This closes the exoskeleton's main controller, worn over the hip, indoors and dry. It should also hold the circuit board down, so that the board needs no screws of its own.

Heights are from the board's top face, positions from the case's centre. The case is 66 x 92 mm with 6 mm corners, and its rim is at 8 mm. Under the board, which is 1.6 mm thick, four posts at (±25, ±38) have pilots for 2.9 x 16 mm tapping screws with 5.5 mm heads. The pilots are 7.8 mm deep.

Four round sockets, 14 mm across, leave through the long sides with their axes level with the rim: at y 22, 0 and -22 on the -x side, and y -22 on the +x side. Their bodies rise to 15.5 mm. We build 20 a year.

Deep posts, half-round openings and a thin shell in a run of 20 point to sintered PA12.

The lid repeats the case's 66 x 92 mm outline and is 10.9 mm high. Walls and roof are 2.5 mm, so the inside reaches 16.9 mm above the board and clears the sockets by 1.4 mm. Outer top edges are rounded at 3 mm because it is worn on the body.

Since the socket axes lie at the case's rim, each opening is half in the lid. The 14.5 mm half-rounds let the sockets stay on the board while the lid comes straight down.

Four 7 mm posts reach the board and press it onto the case's posts. If posts and rim touched down together, a board that is 0.16 mm thin, within the usual 10%, would lie loose by that much, and a short post would add to it. So the lid's rim stops 0.5 mm above the case's, at 8.5 mm above the board, and the posts land first; with so thin a board, the rims are still 0.34 mm apart. The lid's posts may be up to 0.25 mm short: beyond that its openings, 14.5 mm over 14 mm sockets, come down on the sockets first. The slit does no harm indoors and dry. The screw heads sit 7.6 mm above the board, in 6.2 mm wells. From there a 16 mm screw passes the post and the board and bites 6.8 mm, just short of the pilot's end. Round the wells the posts widen to 9 mm to keep a wall.

The part in CadQuery (millimetres):

```python
"""Controller lid. z = 0 is the case's underside, 16.6 below the board's top face."""

import cadquery as cq

BOARD_T = 1.6
SOCKET_D = 14
CASE_W = 66
CASE_H = 92
CASE_T = 36
CASE_WALL = 2.5
CASE_BOARD_Z = 15
CASE_SCREWS = (50, 76)
PORT_PITCH = 22
PORT_RISE = 8
CASE_SPLIT = CASE_BOARD_Z + BOARD_T + PORT_RISE
RIM_GAP = 0.5  # between the case's rim and the lid's, so that the posts land first and press the board


def rod(d, z0, z1):
    return (
        cq.Workplane("XY", origin=(0, 0, z0))
        .rect(*CASE_SCREWS, forConstruction=True)
        .vertices()
        .circle(d / 2)
        .extrude(z1 - z0)
    )


def oblong(w, h, r, z0, z1):
    return cq.Workplane("XY", origin=(0, 0, z0)).rect(w, h).extrude(z1 - z0).edges("|Z").fillet(r)


PORTS = [(-1, PORT_PITCH), (-1, 0), (-1, -PORT_PITCH), (1, -PORT_PITCH)]
PORT_MOUTHS = [
    cq.Plane(origin=(k * (CASE_W / 2 + 2), y, CASE_SPLIT), xDir=(0, k, 0), normal=(k, 0, 0)) for k, y in PORTS
]
LID_SEAT = CASE_BOARD_Z + 9.2

lid = (
    oblong(CASE_W, CASE_H, 6, CASE_SPLIT + RIM_GAP, CASE_T)
    .faces(">Z")
    .edges()
    .fillet(3)
    .cut(oblong(CASE_W - 2 * CASE_WALL, CASE_H - 2 * CASE_WALL, 3.5, CASE_SPLIT, CASE_T - CASE_WALL))
    .union(rod(7, CASE_BOARD_Z + BOARD_T, CASE_T - 1))
    .union(rod(9, LID_SEAT - 2.5, CASE_T - 1))
    .cut(rod(3.2, 0, CASE_T))
    .cut(rod(6.2, LID_SEAT, CASE_T))
)
for mouth in PORT_MOUTHS:
    lid = lid.cut(cq.Workplane(mouth).circle((SOCKET_D + 0.5) / 2).extrude(-6))

result = lid
```
